- Keeps the inner rings of two tapered roller bearings apart on the fixed axle of a band saw's idler wheel.
- Datum: the face of the inner ring nearer the frame. The other ring's face is drawn 23.75 mm away.
- Axle: 35 mm in diameter, passing right through.
- Bearings: 30207, with their narrow ends facing each other. The corners of the inner rings are rounded 1.5 mm at the bore.
- At these faces the outer rings begin at about 48 mm in diameter, and they turn with the wheel.
- A lock nut M35 x 1.5 clamps rings and spacer together, so the spacer's length sets the bearings' play. It must be adjustable when the wheel is built.
- The band's 14 kN passes through the bearings, not through this piece.
- Runs in grease, sealed from coolant.
- Quantity: 200 a year.

The piece is a plain ring, 27.25 mm long, turned from C45 tube in two chuckings. Its end is ground at assembly until the bearings' play is right, so both faces are left flat and free of steps. The drawing takes the inner rings as 18.25 mm wide, like the whole bearings; those of a catalogue 30207 are 17 mm, so for them a ring of 23.75 mm would be 2.5 mm too short, and the nut would jam the bearings. Grinding can only shorten it, and the widths of bearings and hub vary by some tenths. It is therefore turned 27.25 mm long: 26.25 mm to fill the gap, and 1 mm to grind off. Among the bearings as drawn it overlaps their inner rings, by 1.25 mm at the frame's end and 2.25 mm at the other; between real ones it fits once it is ground.

The outside is 44 mm. That stays about 2 mm a side inside the turning outer rings, yet gives the inner rings a good face. Contact runs from 38 mm, where their rounded corners end, to 43 mm, where the spacer's own 0.5 mm chamfer begins. Grinding takes the chamfer off one end, so the edge there is broken again by hand.

The bore is 35.5 mm. With 0.25 mm of air all round, the ring slides over the axle by hand and comes off easily if it has to be ground again.

The model, in OpenSCAD:

```openscad
// Idler spacer. Z runs along the axle, away from the frame; the brief's datum, the face of the nearer inner ring as drawn, lies at z = -1.75.
// A real inner ring is narrower: its face, and the spacer's, lie at z = -3.

$fn = 96;

AXLE_D = 35;
IDLER_BEARING_N = [-20, 22];
BEARING_30207 = [35, 72, 18.25];  // bore, outside diameter, width
INNER_RING_W = 17;  // of a 30207
GRINDING = 1;  // stock to grind off at assembly, to set the bearings' play

// A bored cylinder from start to end along Z, with both outer ends chamfered.
module shaft(start, d, end, bore, edge = 0.5) {
    r = d / 2;
    rotate_extrude()
        polygon([
            [bore / 2, start],
            [r - edge, start],
            [r, start + edge],
            [r, end - edge],
            [r - edge, end],
            [bore / 2, end]
        ]);
}

shaft(IDLER_BEARING_N[0] + INNER_RING_W, 44, IDLER_BEARING_N[1] + BEARING_30207[2] - INNER_RING_W + GRINDING, bore = AXLE_D + 0.5);
```
